Could you design the piece that fixes a blackboard's pivot stud to the edge of its wooden frame? Two per board, 400 a year.

Datum is the pivot's centre on the frame's edge, which is 32 mm wide. The edge has a recess 2 mm deep: 128 x 24 mm with round ends, plus a stretch 61.2 mm long right across the edge. Behind the centre is a pocket, 20 mm wide and 3 mm deeper still.

The 12 mm steel stud has a shoulder and a spigot, 9.9 mm across and 4 mm long; it is to be welded from behind. A leather ring, 60 mm across and 2 mm thick, is cemented round the stud and rubs on a fixed face 5 mm out from the frame's edge.

A nut pulls the stud outwards with 770 N and so presses the ring on that face. The brake's twist reaches 7.5 N m, and the board's weight brings 60 N.

From the floor of the recess to the leather's back is 5 mm, so the plate is 5 mm S235, cut by laser. A disc of 60 mm backs the whole ring, although it overhangs the frame, because a ring only as wide as the wood would grip at a much shorter radius. The 770 N acts about 15 mm outside the stud's shoulder: 11.6 N m round 38 mm of edge, or some 75 MPa, against a yield of 235.

A strap of 127.4 x 23.4 mm fits the recess with 0.6 mm of play and carries four 4 mm screws, 35 and 55 mm either way. The inner heads just clear the leather. At 7.5 N m the outer screws see about 50 N each. The strap meets the disc in 3 mm fillets.

The spigot's hole is 10 mm, slightly opened in front so that the shoulder seats flat. Behind, a cup 14 mm across takes the weld, which is dressed flush.

The model, in OpenSCAD:

```openscad
// Stud plate. A strap with a round flange, which backs the whole of the leather.
//
// The origin is the pivot's centre on the floor of the recess, 2 mm below the frame's edge.
// z points outward and y along the edge.

$fn = 96;

STRAP_L = 128; // length and width of the recess; the strap is smaller by PLAY
STRAP_W = 24;
STRAP_T = 5;
STRAP_R = 3;
STRAP_SCREWS = [-55, -35, 35, 55]; // clear of the leather
SPIGOT = 10;
SPIGOT_MOUTH = 10.6;
WELD_CUP = 14;
PLAY = 0.6; // of the strap in its recess
FRICTION_D = 60;
PLATE_SCREW = [4, 25];
CLEARANCE = 4.5;

d = PLATE_SCREW[0];
eps = 0.01;

module outline() {
    // fillets the inner corners between strap and flange
    offset(r = -STRAP_R) offset(delta = STRAP_R) {
        hull()
            for (s = [-1, 1])
                translate([0, s * (STRAP_L - STRAP_W) / 2])
                    circle(d = STRAP_W - PLAY);
        circle(d = FRICTION_D);
    }
}

// Through hole with a 90 degree countersink, down from z = 0
module csk_hole(hole_d, csk_d) {
    depth = (csk_d - hole_d) / 2;
    translate([0, 0, -STRAP_T - eps])
        cylinder(h = STRAP_T + 2 * eps, d = hole_d);
    translate([0, 0, -depth])
        cylinder(h = depth + eps, d1 = hole_d, d2 = csk_d + 2 * eps);
}

difference() {
    linear_extrude(STRAP_T) outline();

    for (y = STRAP_SCREWS)
        translate([0, y, STRAP_T]) csk_hole(CLEARANCE, 2 * d);

    translate([0, 0, STRAP_T]) csk_hole(SPIGOT, SPIGOT_MOUTH);
    mirror([0, 0, 1]) csk_hole(SPIGOT, WELD_CUP);
}
```
